Eight M8 screws of class 12.9, on a 68 mm circle, clamp a robot's cast aluminium arm to its elbow reducer and pass up to 610 N m by friction. This part lies between their 13 mm heads and the casting, to keep the heads from sinking in. It goes in through a 98 mm opening, and a grease plug in the middle needs 18 mm free; 300 a year are needed.

To carry 610 N m at 34 mm radius, each screw must hold 610 / 0.034 / 8 = 2.2 kN by friction, so it needs about 19 kN of preload at a friction of 0.12. Tightened fully, an M8 of this class pulls about 28 kN. Under a bare head, 13 mm across over a 9 mm hole, that is some 400 MPa, too much for a casting.

A steel ring 5 mm thick spreads each head's load to a circle of about 23 mm, and the pressure falls to about 80 MPa. Those circles reach from 22.5 to 45.5 mm radius, which sets the ring: 44 mm bore and 92 mm outside. The bore also leaves the grease plug free.

S355 takes the pressure under the heads. The ring is flat, so a laser cuts it complete with its eight 9 mm holes, and zinc plating keeps off rust.

CAD program (CadQuery, mm):

```python
"""Elbow clamp ring."""

import cadquery as cq

CLEARANCE = {3: 3.4, 4: 4.5, 5: 5.5, 6: 6.6, 8: 9, 10: 11, 12: 13.5, 16: 18}  # ISO 273, medium; M16 is 0.5 wider

ring = (44, 92, 5)  # the steel ring under the screws' heads: bore, outside, thickness

result = (
    cq.Workplane("XY")
    .circle(ring[1] / 2)
    .circle(ring[0] / 2)
    .extrude(ring[2])
    .polarArray(68 / 2, 22.5, 360, 8)
    .circle(CLEARANCE[8] / 2)
    .cutThruAll()
)
```
